A pair of thrust bearings on a motor-driven screw must be held in its steel cup. The part pressing on them takes the screw's push: 1,320 N at peak, 1,740 N in overload.

Measured from the bearings' rear face, rearward:
- The outer rings are 22 mm across. Only they may be touched, outside a 19 mm circle.
- A sleeve of 13.5 mm turns at 8,400 rpm through the middle.
- The cup ends 0.75 mm ahead of that face and must not take the clamping force.
- Four M2.5 cap screws on a 36 mm circle, heads 4.5 mm wide and 2.5 mm high, pull 600 N each.
- The surrounding recess is 42 mm across.
- The motor's winding starts at 7 mm.

We build 24 a year.

The screws pull at 18 mm radius and the bearings push back at about 10 mm, so this ring works in bending. The winding limits its height: 3.5 mm of ring and 2.5 mm of screw head leave 1 mm.

At that thickness, 2,400 N on a 7.75 mm lever gives about 190 MPa at the bore. 6061 yields near 275 MPa, which leaves little for the peaks between four screws. 7075-T6 yields near 500 MPa, so the ring is turned from that and drilled for the screws.

The 19 mm bore bears on the outer rings alone and clears the sleeve by 2.75 mm all round. The outside is 41.8 mm, so the recess places it to 0.1 mm all round; the screws, with 0.2 mm round them in their 2.9 mm holes, don't. Both faces are flat; the ring stands off the cup, so all 2,400 N squeezes the bearings and exceeds the 1,740 N overload.

The model, in build123d:

```python
"""Clamp ring."""

from math import cos, radians, sin
from build123d import *

LEAD_IN = 0.3
CLEARANCE = {2: 2.4, 2.5: 2.9, 3: 3.4}
MEDIUM = 2.5
CUP_SCREW_R = 18
CUP_SCREW_ANGLE = 25
RECESS_D = 42
RACE_CLEAR_D = 19
RING_T = 3.5  # the ring stands off the cup, so its screws (0.3 Nm, 2,400 N in all) squeeze the outer rings
UP = (Align.CENTER, Align.CENTER, Align.MIN)
DOWN = (Align.CENTER, Align.CENTER, Align.MAX)


def polar(r, angle):
    return r * cos(radians(angle)), r * sin(radians(angle))


def circle_of(r, start):
    """Four places, a quarter turn apart."""
    return [polar(r, start + 90 * k) for k in range(4)]


def face_at(z, way=1):
    """A face square to Z that looks along it (1) or against it (-1)."""
    return Plane((0, 0, z), x_dir=(1, 0, 0), z_dir=(0, 0, way))


def seats(points, z, way):
    return Locations(*[Plane((x, y, z), x_dir=(1, 0, 0), z_dir=(0, 0, way)) for x, y in points])


def hole(d, depth):
    Cylinder(d / 2, depth, align=DOWN, mode=Mode.SUBTRACT)


RING_D = RECESS_D - 0.2

with BuildPart() as ring:
    Cylinder(RING_D / 2, RING_T, align=UP)
    chamfer(ring.edges().filter_by(GeomType.CIRCLE), LEAD_IN)
    with Locations(face_at(RING_T)):
        hole(RACE_CLEAR_D, RING_T)
    with seats(circle_of(CUP_SCREW_R, CUP_SCREW_ANGLE), RING_T, 1):
        hole(CLEARANCE[MEDIUM], RING_T)

result = ring.part
```
